A talking toy robot has its loudspeaker at the back of its head, and this part holds it and leads the sound to the grille. The speaker is 36 mm across and weighs 9 g, with a rim 2.4 mm wide and 1.2 mm thick. From the body's axis at the height of the grille's centre, the shell's inner face is round at a radius of about 52 mm, the grille's holes lie within a 29.4 mm circle, and two 4.6 mm bosses for 2.2 mm screws hang from the crown at 23.5 mm to each side and 42.3 mm to the rear, with their tips 1.5 mm up. The room is 56 mm wide and starts 37 mm behind the axis; the toy gets knocked about, and 100,000 are made a year.

Sound that leaks round the speaker's edge cancels what comes out of the front. So the rim sits in a closed seat, and a duct leads from there to the grille. The duct's bore is 31.2 mm at its narrow end, wider than the field of holes. Its end follows the shell's curve with a gap of 0.3 mm, so it never presses on the shell.

The seat is 36.3 mm wide and 1.05 mm deep. The rim stands 0.15 mm proud of it, and three washer-head screws outside the rim clamp it directly.

Two lugs, 3 mm thick, go under the shell's bosses. They are level with the speaker's centre, so a knock from front or rear pushes on them without twisting them. Plates 12 mm high tie them to the ring.

It is moulded in ABS. The duct draws along its own axis, and one slide from above forms the lugs' upright holes.

CAD program (CadQuery, mm):

```python
"""Speaker holder. A seat for the speaker's rim, which stands a little proud so that the screws' washers clamp it, and a duct from there to the grille.

The origin is on the body's axis, 76 mm below the grille's centre; y points to the rear and z up."""

import math
import cadquery as cq

DRAFT = 0.6  # degrees, on bosses, ribs and bores
SIDES = (-1, 1)  # left and right, as seen from the front
Y = cq.Vector(0, 1, 0)
WALL = 2.2
HEIGHT = 124.5
DOME_CURVE = [(55.2, 42), (54.6, 72), (53.5, 95), (60, 113), (36, HEIGHT), (0, HEIGHT)]  # control points (r, z)
GRILLE_Z = 76
SPEAKER_D = 36
SPEAKER_RIM = 2.4
SPEAKER_RIM_H = 0.7
SPEAKER_CLAMP_R, SPEAKER_CLAMPS, SPEAKER_NIP = 20.3, (90, 210, 330), 0.15
HOLDER_LUG, HOLDER_LUG_T = (23.5, 42.3, GRILLE_Z - 1.5), 3  # level with the speaker's centre, so that a knock doesn't twist them
SPEAKER_BACK = HOLDER_LUG[1] - SPEAKER_NIP
SPEAKER_Y = SPEAKER_BACK + SPEAKER_RIM_H + 0.5
SMALL = 2.2  # thread-forming screws
PILOT = {SMALL: 1.75}
CLEAR = {SMALL: 2.5}
BOSS = {SMALL: 4.6}


def lean(length, draft=DRAFT):
    return abs(length) * math.tan(math.radians(draft))


def pin(d, at, tip, root):
    """A round boss or core pin along y, d across at its tip and wider toward its root."""
    x, z = at
    length = abs(root - tip)
    cone = cq.Solid.makeCone(d / 2, d / 2 + lean(length), length, cq.Vector(x, tip, z), Y * (root - tip))
    return cq.Workplane(obj=cone)


def pilot(screw, at, mouth, depth):
    """The core pin for a thread-forming screw: of the pilot's size in the middle of the thread."""
    return pin(PILOT[screw] - 2 * lean(depth - screw), at, mouth + depth, mouth - 0.5)


def front(y):
    """A workplane across y that faces the viewer, centred on the grille: its x and y are the product's x and z."""
    return cq.Workplane("XZ", origin=(0, y, GRILLE_Z))


def profile(controls, depth, steps):
    """Points (r, z) that lie depth under a shell's curve, and the curve's directions at its ends."""
    curve = cq.Edge.makeBezier([cq.Vector(r, 0, z) for r, z in controls])
    places = [k / steps for k in range(steps + 1)]
    points = [curve.positionAt(t) + curve.tangentAt(t).cross(Y) * depth for t in places]
    ends = [curve.tangentAt(t) for t in (0, 1)]
    return [(max(p.x, 0), p.z) for p in points], [(t.x, t.z) for t in ends]


def dome(depth):
    """The body of revolution that lies depth under the shell's curve."""
    flat, ends = profile(DOME_CURVE, depth, 14)
    return (
        cq.Workplane("XZ")
        .moveTo(*flat[0])
        .spline(flat[1:], tangents=ends, includeCurrent=True)
        .lineTo(0, flat[0][1])
        .close()
        .revolve(360, (0, 0), (0, 1))
    )


x, back, z = HOLDER_LUG
axis = (0, GRILLE_Z)
clamps = [
    (SPEAKER_CLAMP_R * math.cos(math.radians(a)), GRILLE_Z + SPEAKER_CLAMP_R * math.sin(math.radians(a)))
    for a in SPEAKER_CLAMPS
]

holder = (
    front(back)
    .circle((SPEAKER_D + 3.4) / 2)
    .extrude(back - (SPEAKER_Y + 1.6))
    .union(pin(SPEAKER_D - 1.6, axis, 56, SPEAKER_Y))
    .intersect(dome(WALL + 0.3))
)
for at in clamps:
    holder = holder.union(pin(BOSS[SMALL], at, back + 5.8, back))

# lugs, with their arms and gussets
root, gusset = SPEAKER_D / 2 - 1, x - BOSS[SMALL] / 2 - 0.4
for s in SIDES:
    lug = cq.Workplane("XY", origin=(s * x, back, z)).circle(5.8 / 2).extrude(HOLDER_LUG_T)
    arm = front(back).center(s * (root + x) / 2, 0).rect(x - root, HOLDER_LUG_T).extrude(-2.6)
    web = (
        front(back)
        .center(s * (root + gusset) / 2, 0)
        .rect(gusset - root, 12)
        .extrude(-2.6)
        .edges("|Y")
        .fillet(1)
    )
    holder = holder.union(web).union(arm).union(lug)

# the seat for the speaker's rim, the duct, and the pilot holes
seat = front(SPEAKER_Y).circle((SPEAKER_D + 0.3) / 2).extrude(SPEAKER_Y - SPEAKER_BACK + 1)
duct = pin(SPEAKER_D - 2 * SPEAKER_RIM, axis, 57, SPEAKER_BACK)
holder = holder.cut(seat).cut(duct)
for at in clamps:
    holder = holder.cut(pilot(SMALL, at, SPEAKER_BACK, 6.5))

lug_holes = (
    cq.Workplane("XY", origin=(0, back, z - 1))
    .pushPoints([(s * x, 0) for s in SIDES])
    .circle(CLEAR[SMALL] / 2)
    .extrude(5)
)
result = holder.cut(lug_holes)
```
